This line takes cold refrigerant vapour from the freezing cylinder's coil, high in the kiosk, down to its condensing unit.

Datum: the top end of the coil's tail, a copper tube of 10 mm outside diameter that points up. The unit's stub, also 10 mm outside and pointing up, ends 446 mm to the right, 95 mm to the rear and 1,058 mm below. Both joints are brazed, with 10 mm of overlap.

The drop to the stub is vertical and passes three grommets of 30 mm bore. The line will be lagged 9 mm thick. The hopper's lid begins 36 mm to the right and ends 60 mm behind the datum; pass behind it. Another line crosses 87 mm above.

The expansion valve's 50 mm bulb needs a level, straight stretch at least 250 mm of tube away from a joint. Pressure: up to 25 bar. 200 a year.

Soft copper tube, 12 mm outside with a 0.9 mm wall, has a 10.2 mm bore. It slips straight over both 10 mm ends, so no fittings are needed and there are only two joints to leak. At 25 bar the wall sees 2.5 × 10.2 / (2 × 0.9) = 14 MPa.

The line rises 70 mm, runs 95 mm to the rear past the lid, goes 446 mm to the right and drops to the stub. At that height the lagging's top is at 85 mm, just under the crossing line.

All three bends have a 36 mm radius, three times the diameter, so one bending tool makes the piece. The run to the right keeps 374 mm of level, straight tube. The bulb starts about 290 mm of tube from the upper joint, where the joint's mass doesn't falsify its reading.

The part in build123d (millimetres):

```python
"""Cylinder suction line."""

from collections import namedtuple
from build123d import *

CUT = Mode.SUBTRACT
PLATE = 2
CASTOR_H = 160
TUBE = 40
PAD_T = 10
BASE = CASTOR_H + PAD_T + TUBE
FLOOR_TOP = BASE + PLATE
TUBE_D = 10
TUBE_BEND = 36
COIL_Y = 200
COIL_PITCH = 20
COIL_TURNS = 9.5
HOPPER_TAILS = [(-270, 262), (-270, 340)]
TAIL_AT, TAIL_TOP, SOCKET, VALVE_L = -286, 1560, 10, 46
Unit = namedtuple("Unit", "x y length width height fan pot")  # a condensing unit; air passes along its length
MAIN_UNIT = Unit(-5, 340, 450, 380, 310, 254, (175, 225, 210))
SMALL_UNIT = Unit(-40, 705, 380, 280, 215, 172, (145, 185, 160))


def run(points, r=TUBE_BEND):
    """The centre line of a tube that is bent at each point."""
    with BuildLine() as path:
        FilletPolyline(*points, radius=r)
    return path.wire()


def make_bent_tube(path, d, wall=None):
    with BuildPart() as tube:
        with BuildSketch(Plane(path @ 0, z_dir=path % 0)):
            Circle(d / 2)
            if wall:
                Circle(d / 2 - wall, mode=CUT)
        sweep(path=path)
    return tube.part


def stubs(unit):
    """Where the liquid and the suction line leave a condensing unit, in its own frame."""
    return [Vector(unit.length / 2 - 60, unit.width / 2 - y, unit.height - 20) for y in (15, 45)]


TAILS = [(TAIL_AT, COIL_Y), (TAIL_AT, COIL_Y + COIL_TURNS * COIL_PITCH), *HOPPER_TAILS]  # cylinder in and out, hopper in and out
LINES = {
    "Cylinder suction line": (1, MAIN_UNIT, 1, 1630, 12, 0.9),
    "Hopper suction line": (3, SMALL_UNIT, 1, 1662, 12, 0.9),
    "Hopper liquid line": (2, SMALL_UNIT, 0, 1690, 6, 0.8),
    "Cylinder liquid line": (0, MAIN_UNIT, 0, 1705, 6, 0.8),
}
TAIL_ENDS = [Pos(x, y, TAIL_TOP) for x, y in TAILS]


def line_points(name):
    """From the top of its tail, which is the origin, to the condensing unit."""
    tail, unit, stub, high, d, _ = LINES[name]
    end = Vector(unit.x, unit.y, FLOOR_TOP - SOCKET) + stubs(unit)[stub] - TAIL_ENDS[tail].position
    start, top = (-SOCKET if d > TUBE_D else VALVE_L - 2 * SOCKET), high - TAIL_TOP
    return [(0, 0, start), (0, 0, top), (0, end.Y, top), (end.X, end.Y, top), tuple(end)]


name = "Cylinder suction line"

result = make_bent_tube(run(line_points(name)), *LINES[name][-2:])
```
